The connection box behind a vacuum gun needs its outer wall. This wall carries the 5 A return current between two end caps and shields a lead at up to 1,000 V.

Distances run from the front edge; with the gun level, angle 0 points 34° off straight down.
- End caps: 50.8 mm shoulders, 76 mm apart, with 47.5 mm spigots 8 mm long.
- The gun's hollow shaft passes through the front cap, and its mouth is at 10 mm.
- M3 cap screws at 100° and 280°, at 4 and 72 mm.
- Two M4 set screws in the front cap, at −35° and 55°, at 4 mm, must be reached with a 2 mm key.
- Two water elbows, M12 thread with a 14 mm inner shoulder, at ±30° and 60 mm. The box must slide forward off them while their hoses stay on.
- Earth stud: M4, at 0° and 25 mm.
- Leaked water must run out at both ends.
- Handling load: 100 N.
- 200 a year.

Bare 304 stainless conducts at its joints without a coating and stands leaked water. The sleeve is turned to 50.8 mm outside and 47.8 mm inside. That leaves 0.3 mm over the cap spigots and a 1.5 mm wall, stiff enough for a hand's load.

The elbows decide the rear end. Closed holes would trap them, so each gets a slot 12.2 mm wide, open to the rear and ending round the elbow's place at 60 mm. With the supply off, the rear cap removed, and the nuts and set screws slack, the box slides off forward. At the bore, 12.7 mm of wall is left between the slots. They also drain the rear.

At the front, a 3 mm drain hole at 9.5 mm lies just behind the cap's spigot, on the lower side.

The other holes are 3.4 mm for cap screws and key, and 4.5 mm for the earth stud, all drilled radially through one wall. Both outer rims are broken 0.2 mm.

The model, in CadQuery:

```python
"""Sleeve."""

import math

import cadquery as cq

M3_CLEAR = 3.4
BOX_D = 50.8
SLEEVE_L = 76
BOX_SCREW_ANGLES = (100, 280)
BOX_SCREW_IN = 4
BOX_BORE = 47.8
BOX_SPIGOT_L = 8
DRAIN_D = 3
SET_SCREW_ANGLES = (-35, 55)
EARTH_Z = 25
EARTH_HOLE = 4.5
PORT_ANGLES, PORT_Z, PORT_SLOT = (30, -30), 60, 12.2  # water ports


def radial(angle, z):
    """A workplane on the axis whose z points away from the axis, and whose x points to the front."""
    a = math.radians(angle)
    return cq.Workplane(cq.Plane(origin=(0, 0, z), xDir=(0, 0, -1), normal=(math.cos(a), math.sin(a), 0)))


def radial_bore(d, angle, z):
    return radial(angle, z).circle(d / 2).extrude(BOX_D)


sleeve = (
    cq.Workplane("XY")
    .circle(BOX_D / 2)
    .extrude(SLEEVE_L)
    .faces("<Z or >Z")
    .chamfer(0.2)
    .faces(">Z")
    .workplane()
    .hole(BOX_BORE)
)

for a in BOX_SCREW_ANGLES:
    for z in (BOX_SCREW_IN, SLEEVE_L - BOX_SCREW_IN):
        sleeve = sleeve.cut(radial_bore(M3_CLEAR, a, z))

for a in SET_SCREW_ANGLES:  # pass the set screws' key
    sleeve = sleeve.cut(radial_bore(M3_CLEAR, a, BOX_SCREW_IN))

for a in PORT_ANGLES:  # the elbows slide in from the rear; the slots drain that end
    sleeve = sleeve.cut(radial(a, SLEEVE_L).slot2D(2 * (SLEEVE_L - PORT_Z) + PORT_SLOT, PORT_SLOT).extrude(BOX_D))

sleeve = sleeve.cut(radial_bore(DRAIN_D, 0, BOX_SPIGOT_L + DRAIN_D / 2))  # drains the front end, below the shaft's mouth
sleeve = sleeve.cut(radial_bore(EARTH_HOLE, 0, EARTH_Z))

result = sleeve
```
